With this knob a mechanic screws a valve plunger up and down on a refrigerant coupler, 4.8 mm in all, at up to 0.65 N m, and may force it with 2 N m at the stops. From the body's shoulder, on which the knob lands, a male M18x1 runs from 1.3 to 7.8 mm; the plunger's 3.9 mm journal carries an 8 mm shim washer whose top is at 7.9 and a stiff 9.3 mm washer, 1.5 mm thick, whose underside is at 8.9, and the knob turns between them, pushed with 250 N from below or pulled with 900 N from above. A hose fitting leaves 32 mm across from 1.5 mm above the shoulder, every gram hangs on a thin pipe, and 20,000 are made a year.

Between the washers there is 1.0 mm, so the web is 0.9 mm thick and turns with 0.1 mm of end play. That is thin for 900 N. The web therefore spans only a 9.7 mm recess, and the stiff washer bears near its edge, where the metal thickens to 2.5 mm. Shear there is 900 / (π x 9.3 x 0.9) = 34 MPa. The recess also sinks the upper washer flush with the top.

6061-T6 aluminium carries this at a third of brass's weight. It is turned from bar, threaded with a relief under the web, and anodised.

The grip is 28 mm across, so 0.65 N m takes 46 N at the rim. A straight knurl of 72 grooves, 0.5 mm deep, holds an oily glove. A 20.5 mm hub lands on the shoulder.

The part in CadQuery (millimetres):

```python
"""Knob."""

import cadquery as cq

EDGE = 0.3
THREAD_D = 18
RELIEF_W = 1.3
RELIEF_BORE = 18.2
TEETH = 72
KNOB_D = 28
KNOB_H = 10.4
RECESS_D = 9.7
BEVEL_D, BEVEL_H, TOP_EDGE, RIB_DEPTH = 26.6, 1.2, 0.4, 0.5
HUB_D, HUB_H, WEB_Z, WEB_HOLE_D = 20.5, 1.9, 7.9, 4.3
RECESS_L = 1.6

knob = (
    cq.Workplane("XZ")
    .polyline([
        (0, 0),
        (HUB_D / 2, 0),
        (HUB_D / 2, HUB_H),
        (BEVEL_D / 2, HUB_H),
        (KNOB_D / 2, HUB_H + BEVEL_H),
        (KNOB_D / 2, KNOB_H),
        (0, KNOB_H),
    ])
    .close()
    .revolve(360, (0, 0, 0), (0, 1, 0))
    .faces(">Z").edges().chamfer(TOP_EDGE)
    .faces("<Z").edges().chamfer(EDGE)
)

bore = cq.Workplane("XY").circle(THREAD_D / 2).extrude(WEB_Z)
relief = cq.Workplane("XY", origin=(0, 0, WEB_Z - RELIEF_W)).circle(RELIEF_BORE / 2).extrude(RELIEF_W)
knob = (
    knob.cut(bore)
    .cut(relief)
    .faces(">Z").workplane(origin=(0, 0, KNOB_H))
    .cboreHole(WEB_HOLE_D, RECESS_D, RECESS_L)
)

# DIN 82 RAA 1.2 knurl
knurl = (
    cq.Workplane("XY")
    .polarArray(KNOB_D / 2, 0, 360, TEETH)
    .polygon(4, 2 * RIB_DEPTH)
    .extrude(KNOB_H)
)

result = knob.cut(knurl)
```
